A camera looks up through the middle of a robot's turntable. The opening needs a lining that turns with the table and keeps dirt and fingers away from the gear around it.

Datum: the floor of a recess in the turntable, on its axis.
- Recess: 222 mm across and 10 mm deep; nothing may rise above its rim, as racks are set down 3 mm above it.
- Below the recess: a bore of 174 mm, 9 mm long, in an aluminium ring that can be tapped.
- Camera hood: does not turn; rim 158 mm inside and 169 mm outside, top at z −25. The view through it must stay free.
- Camera: does not turn; its lens is on the axis, at z −81 with the table down and z −141 with it raised by 60 mm.
- A pinion turns 116 mm from the axis, below the ring.
- No load but a hand or a dropped screw.
- Removable from above; 300 a year.

It is a flanged tube, turned from aluminium tube stock and painted. The outside of the tube is masked, as a coat of 0.08 mm would take up 0.16 mm of its 0.2 mm of play in the ring.

The tube reaches down to z −23 and stops 2 mm above the fixed hood, so it turns freely and leaves only a narrow slit to the gear. Its bore is 164 mm, wider than the hood's 158, but the view widens upwards, so the bore's top edge bounds it before the hood does: at 44° from the axis with the table down, and at 29° with it raised. The camera then still sees a circle of 174 mm on the underside of a rack; a lens that needs more than 29° to each side would be cut off. So the hood's full view does not stay free, and no lining could keep it so, as the ring's own bore of 174 mm bounds it at 32° with the table raised. The camera must have a lens that takes in no more than 29° from the axis to the corners of its picture. Outside it is 173.8 mm, which centres it in the 174 mm bore and leaves a wall of 4.9 mm. That keeps it 29 mm away from the pinion.

The flange is 221.4 mm across, so it fills the recess but still drops in. At 5 mm thick it ends 5 mm below the rim, out of reach of a rack. Eight countersunk M4 screws on a 190 mm circle hold it, with their heads flush, and all of them are reached from above.

The part in build123d (millimetres):

```python
"""Bore sleeve."""

import math
from build123d import *

CLEAR = {3: 3.4, 4: 4.5, 5: 5.5, 6: 6.6, 8: 9}
SINK = {4: 9, 5: 11.2, 8: 18}  # ISO 10642 heads


def polar(r, angle):
    return r * math.cos(math.radians(angle)), r * math.sin(math.radians(angle))


def ring_of(d, count, start=0):
    return [polar(d / 2, start + 360 * k / count) for k in range(count)]


def on(z, points):
    return [(x, y, z) for x, y in points]


RECESS_D, RECESS_Z, BORE_D, BORE_LIP, BORE_STEP_Z, SLEEVE_SEAT = 222, 251, 164, 5, 228, 174
BORE_SCREWS = ring_of(190, 8, 30)


def profile(section):
    """A half section of (radius, z) corners, as a face to revolve about Z."""
    with BuildSketch(Plane.XZ) as sketch:
        Polygon(*section, align=None)
    return sketch.sketch


SLEEVE_LOW = BORE_STEP_Z - RECESS_Z
BORE_SECTION = [
    (BORE_D / 2 + 0.5, SLEEVE_LOW), (SLEEVE_SEAT / 2 - 1.1, SLEEVE_LOW), (SLEEVE_SEAT / 2 - 0.1, SLEEVE_LOW + 1), (SLEEVE_SEAT / 2 - 0.1, 0), (RECESS_D / 2 - 0.8, 0), (RECESS_D / 2 - 0.3, 0.5),
    (RECESS_D / 2 - 0.3, BORE_LIP - 0.3), (RECESS_D / 2 - 0.6, BORE_LIP), (BORE_D / 2 + 0.8, BORE_LIP), (BORE_D / 2, BORE_LIP - 0.8), (BORE_D / 2, SLEEVE_LOW + 0.5),
]

with BuildPart() as sleeve:
    revolve(profile(BORE_SECTION))
    with Locations(*on(BORE_LIP, BORE_SCREWS)):
        CounterSinkHole(CLEAR[4] / 2, SINK[4] / 2, counter_sink_angle=90)

result = sleeve.part
```
